A tracked robot wears a thin outer shell whose side skirts hang 188 mm outside the hull. This part holds a skirt to the hull, two on each side, and the same part should fit left and right. That makes 160 a year.

What it has to meet:
- The hull side is a flat, upright stainless plate, and welding to it is allowed.
- The skirt's inner face is parallel to the hull, 188 away. Four M5 screws come through it from outside, at the corners of a rectangle 72 along the robot by 44 high.
- The track's upper run passes between hull and skirt and rises rearward by 13 in 100. At the tighter place it lies 67 below the middle of that rectangle. Keep 20 clear of it.
- In a 3 g jolt the shell puts 300 N downward on each bracket.
- Nobody can reach behind the skirt with a spanner.

With no access from behind, the threads must be in the bracket itself. That sets the sheet at 5 mm, where an M5 thread gets six turns and no nut is needed.

It is an L of stainless 304, laser-cut and bent once with an inside radius of 6. The web stands on edge and reaches the full 188 from hull to skirt. 300 N at that arm gives 56 N m on a section 70 high and 5 thick, or 14 MPa at the weld. The middle of the screws lies 65.5 behind the middle of the web's thickness, so the load also twists the web with 20 N m, which adds 35 MPa of shear. Together they count as 63 MPa, under a third of the 205 at which 304 yields. A web lying flat would be far weaker: bending alone would put 193 MPa on it.

The height of 70 leaves 13 beyond the screw centres. The web stands at the front end, where the track is lower, and stays 41 above it. The flange is 118 long, which keeps the nearest threads clear of the bend. Since the hole pattern is symmetrical about mid-height, the bracket can be turned over for the other side.

The model, in CadQuery:

```python
"""Skirt bracket."""

import cadquery as cq

BEND_R = 6
HULL_X = 305
BRACKET_T = 5
FLANK_X = 493
SKIRT_SCREWS = [(y, z) for y in (-36, 36) for z in (-22, 22)]
BRACKET_H = 70


def make_skirt_bracket():
    """Its web stands out from the hull; the skirt is screwed to its flange.
    Drawn for the left side: x runs outward from the robot's middle, with the hull's face at 305;
    y runs rearward and z up from the middle of the four screws."""
    outer_r = BEND_R + BRACKET_T
    return (
        cq.Workplane("XY")
        .moveTo(HULL_X, -68)
        .lineTo(FLANK_X - outer_r, -68)
        .tangentArcPoint((FLANK_X, -68 + outer_r), relative=False)
        .lineTo(FLANK_X, 50)
        .lineTo(FLANK_X - BRACKET_T, 50)
        .lineTo(FLANK_X - BRACKET_T, -68 + outer_r)
        .tangentArcPoint((FLANK_X - outer_r, -68 + BRACKET_T), relative=False)
        .lineTo(HULL_X, -68 + BRACKET_T)
        .close()
        .extrude(BRACKET_H / 2, both=True)
        .copyWorkplane(cq.Workplane("YZ", origin=(FLANK_X, 0, 0)))
        .pushPoints(SKIRT_SCREWS)
        .hole(5, 10)
    )


result = make_skirt_bracket()
```
